- Covers the screws round the seam of a robot's wrist joint, as a clean bright band.
- Datum: the face of the turning housing, z = 0, on the joint's axis; the neck lies on the negative side.
- Neck: 90 mm across. Its shoulder, 92 mm across, is at z = -11, and a rubber seal begins at z = -4.
- Screws: eight radial M3, heads just under the neck's surface, centred at z = -6.9.
- It goes on after the screws are tight, when larger bodies close off both ends of the neck, and comes off again for service.
- It mustn't stand out beyond the 92 mm skin, or turn loose.
- Workshop air, hands, the odd splash. 1,500 a year.

A closed ring can't reach a neck that is shut in at both ends, so this one is split and springs on from the side. Strip 7 mm wide fills the space between shoulder and seal. It is 0.8 mm thick, which brings the outside to 91.6 mm, 0.2 mm below the skin all round.

Rolled to 90 mm inside, the neck's own size, the ring would have nothing to press it on and could turn loose. So it is rolled 2 mm smaller, to 88 mm inside, and the model shows it that way. The strip keeps the length that the neck needs, so one end lies over the other by about 4 mm until the neck spreads them.

To pass a 90 mm neck, the ring opens to a radius of about 61 mm. Bent evenly from the 88 mm size, its surface strains by 0.4 × (1/44.4 − 1/61.5) = 0.25 %, or some 480 MPa. Annealed stainless would stay open; hard 301 springs back, and needs no coating.

The gap is 1 mm on the neck. The strip is cut by laser, rolled and polished, so no press tool is needed.

The model, in CadQuery:

```python
"""Small seam ring, as rolled, before the neck spreads it."""

import math
import cadquery as cq

ring, band = 7, 4
neck = 90
RING_THICK = 0.8
RING_GAP = 1  # between the ends, on the neck
RING_SPRING = 2  # how much smaller than the neck the ring is rolled, on the diameter
RING_LAP_GAP = 0.1  # between the lapped ends
seam = ring + band

# Two half turns and a short lap, each wider than the last, so that the ends pass each other
inside, step = neck - RING_SPRING, RING_THICK + RING_LAP_GAP
strip = (2 * math.pi - 2 * RING_GAP / neck) * (neck + RING_THICK) / 2
lap = strip - math.pi * (inside + RING_THICK + step / 2)
lap_arc = lap / ((inside + RING_THICK) / 2 + step)

r_in = inside / 2
r_out = r_in + RING_THICK


def lap_point(radius, angle):
    return (radius + step) * math.cos(angle), (radius + step) * math.sin(angle)


result = (
    cq.Workplane("XY", origin=(0, 0, -seam))
    .moveTo(r_in, 0)
    .threePointArc((0, r_in), (-r_in, 0))
    .threePointArc((step / 2, -r_in - step / 2), (r_in + step, 0))
    .threePointArc(lap_point(r_in, lap_arc / 2), lap_point(r_in, lap_arc))
    .lineTo(*lap_point(r_out, lap_arc))
    .threePointArc(lap_point(r_out, lap_arc / 2), (r_out + step, 0))
    .threePointArc((step / 2, -r_out - step / 2), (-r_out, 0))
    .threePointArc((0, r_out), (r_out, 0))
    .close()
    .extrude(ring)
)
```
